- Joins an upright motor to two opposed diaphragm heads and encloses the drive.
- Datum: where the level head axis crosses the vertical shaft.
- Motor: 120 mm flange facing up, 23.5 mm below the datum; spigot 80 x 3; four M6 tapped holes on a 100 mm circle.
- Heads: diaphragm 92 mm across, 2 mm thick, pinched to 1.7, its middle 83.85 mm from the datum; it flexes inside 79 mm. A 92 mm head cover lies on it. The housing covers are 95 mm square, with M6 screws on a 76 mm square reaching 8 mm in.
- Drive: goes in from above and sweeps a radius of 36.5 mm.
- Lid: flat sheet 162 x 90 x 3, M3 screws at 96 x 80.
- Stand: two M5 screws on the front, 59 mm either side, 35 below.
- Load: 350 N per rod, 1400 times a minute.
- 1,500 a year.

This is a box with many faces that must agree, so it is one pressure die casting in A380, milled where parts fit and powder coated elsewhere. A block 95 mm wide and 172 long matches the housing covers.

The side walls are about 3 mm thick under the lid and thicken downward with 1° of draft. The end walls are 8 mm, the full reach of the M6 head screws, and the front is as thick where the stand's M5 screws enter.

Each end has a 92.2 mm recess, 3 mm deep, that centres diaphragm and head cover together. Around 79 mm across, its seat curves away at R16, so the rubber rolls instead of bending over an edge.

The motor flange is wider than the block. Its seat therefore bulges out at both sides, and the walls below are notched to let the motor in. The floor is 5.5 mm thick and bored 80 mm for the spigot. The top is open for the drive, with a sunk ledge for the lid.

The model, in build123d:

```python
"""Crankcase."""

from math import radians, tan
from build123d import *

DOWN = (Align.CENTER, Align.CENTER, Align.MAX)
CUT = Mode.SUBTRACT
DRAFT = 1
BLOCK, CASE_L, NOTCH_W = 95, 172, 92
CASE_WALL, END_WALL, FLOOR_T, RECESS_L = 3.5, 8, 5.5, 130
HALF, END = BLOCK / 2, CASE_L / 2
SEAT_Z, BULGE_H, LEDGE, LEDGE_Z = -23.5, 10, 0.5, -4
LID_L, LID_W, LID_T, LID_SCREWS = 162, 90, 3, (96, 80)
HEAD_SCREWS = 76
PILOT_D, PILOT_H = 92.2, 3  # centres diaphragm and head cover on the rod
SEAT_X = END - PILOT_H
ARM_X, ARM_Z = 59, -35
FLANGE_D = 120
SPIGOT_D = 80
MOTOR_BOLTS = 100
CHAMBER_R = 39.5
FLARE_W = 3
FLARE = 18
ROLL_R = 16
FLARE_H = FLARE_W * tan(radians(FLARE))


def round_corners(section, outline):
    for r, z, radius in (corner for corner in outline if len(corner) == 3):
        fillet(section.vertices().sort_by_distance((r, z))[0], radius)


def turned(*outline):
    """A solid of revolution about z from (radius, height) corners; a third number rounds the corner."""
    with BuildPart() as solid:
        with BuildSketch(Plane.XZ) as section:
            Polygon(*[corner[:2] for corner in outline], align=None)
            round_corners(section, outline)
        revolve(axis=Axis.Z)
    return solid.part


def tapered(d, start, end, draft=DRAFT):
    """A drafted round of diameter d at height start, narrowing toward end."""
    return turned((0, start), (d / 2, start), (d / 2 - abs(end - start) * tan(radians(draft)), end), (0, end))


def motor_recess():
    with BuildPart() as recess:
        with BuildSketch(Plane.XY.offset(-HALF)) as mouth:
            Rectangle(RECESS_L, BLOCK - 2 * END_WALL)
            Rectangle(RECESS_L - 22, BLOCK - 2 * CASE_WALL)
            Rectangle(NOTCH_W, FLANGE_D + 10)
            fillet(mouth.vertices(), 1.5)
        extrude(amount=HALF + SEAT_Z + 1, taper=2)
    return recess.part


def crankcase_room():
    with BuildPart() as room:
        with BuildSketch(Plane.XY.offset(HALF)) as mouth:
            Rectangle(CASE_L - 2 * END_WALL, BLOCK - 2 * CASE_WALL)
            fillet(mouth.vertices(), 1.7)
            with GridLocations(LID_SCREWS[0], BLOCK, 2, 2):  # ribs for the lid screws
                SlotCenterToCenter(BLOCK - LID_SCREWS[1], 6, rotation=90, mode=CUT)
        extrude(amount=CASE_WALL - BLOCK, taper=DRAFT)
        with BuildSketch(Plane.XZ) as floor:
            with Locations((0, -HALF)):
                Trapezoid(RECESS_L + 2 * CASE_WALL, HALF + SEAT_Z + FLOOR_T, 88, align=(Align.CENTER, Align.MIN))
            fillet(floor.vertices().group_by(Axis.Y)[-1], 4)
        extrude(amount=HALF, both=True, mode=CUT)
    return room.part


def end_opening(stock=0):
    bore, pilot, seat = CHAMBER_R - FLARE_W, PILOT_D / 2 - stock, SEAT_X + stock
    return turned((0, END - 14), (bore - 0.6, END - 14), (bore, seat - FLARE_H), (CHAMBER_R, seat, ROLL_R), (pilot - stock / 2, seat), (pilot, END + 1), (0, END + 1))


def crankcase_casting(stock=0):
    seat, bulge = SEAT_Z - stock, SEAT_Z + BULGE_H
    with BuildPart() as case:
        with BuildSketch(Plane.YZ):  # a slight ledge runs along both sides
            Polygon((0, -HALF), (HALF, -HALF), (HALF, LEDGE_Z), (HALF - LEDGE, LEDGE_Z + 2), (HALF - LEDGE, HALF), (0, HALF), align=None)
            mirror(about=Plane.YZ)
        extrude(amount=END + stock, both=True)
        add(motor_recess(), mode=CUT)
        add(turned((0, seat), (FLANGE_D / 2, seat), (FLANGE_D / 2, bulge), (0, bulge + 3)))
        with BuildSketch(Plane.XY.offset(seat)) as pockets:  # core out the motor seat's overhang
            Circle(FLANGE_D / 2 - 3)
            Rectangle(FLANGE_D, BLOCK - 3, mode=CUT)
            fillet(pockets.vertices(), 1.2)
        extrude(amount=BULGE_H - 3 + stock, taper=4, mode=CUT)
        add(crankcase_room(), mode=CUT)
        add(tapered(SPIGOT_D - 1, seat, bulge, 3), mode=CUT)
        with Locations(Rot(0, 90, 0), Rot(0, -90, 0)):
            add(end_opening(stock), mode=CUT)
        with BuildSketch(Plane.XY.offset(HALF)):
            RectangleRounded(LID_L + 0.8, LID_W + 0.8, 3)
        extrude(amount=-LID_T, taper=3, mode=CUT)
    return case.part


with BuildPart() as case:
    add(crankcase_casting())
    with Locations((0, 0, SEAT_Z + FLOOR_T)):
        Cylinder(SPIGOT_D / 2, FLOOR_T, align=DOWN, mode=CUT)
        with PolarLocations(MOTOR_BOLTS / 2, 4, 45):
            Cylinder(3.3, FLOOR_T, align=DOWN, mode=CUT)
    with Locations(Plane.YZ.offset(END), Plane.ZY.offset(END)), GridLocations(HEAD_SCREWS, HEAD_SCREWS, 2, 2):
        Hole(3, 14)
    with Locations((0, 0, HALF - LID_T)), GridLocations(*LID_SCREWS, 2, 2):
        Hole(1.5, 9)
    with Locations(Plane.XZ.offset(HALF)), Locations((-ARM_X, ARM_Z), (ARM_X, ARM_Z)):
        Hole(2.5, 8.5)

result = case.part
```
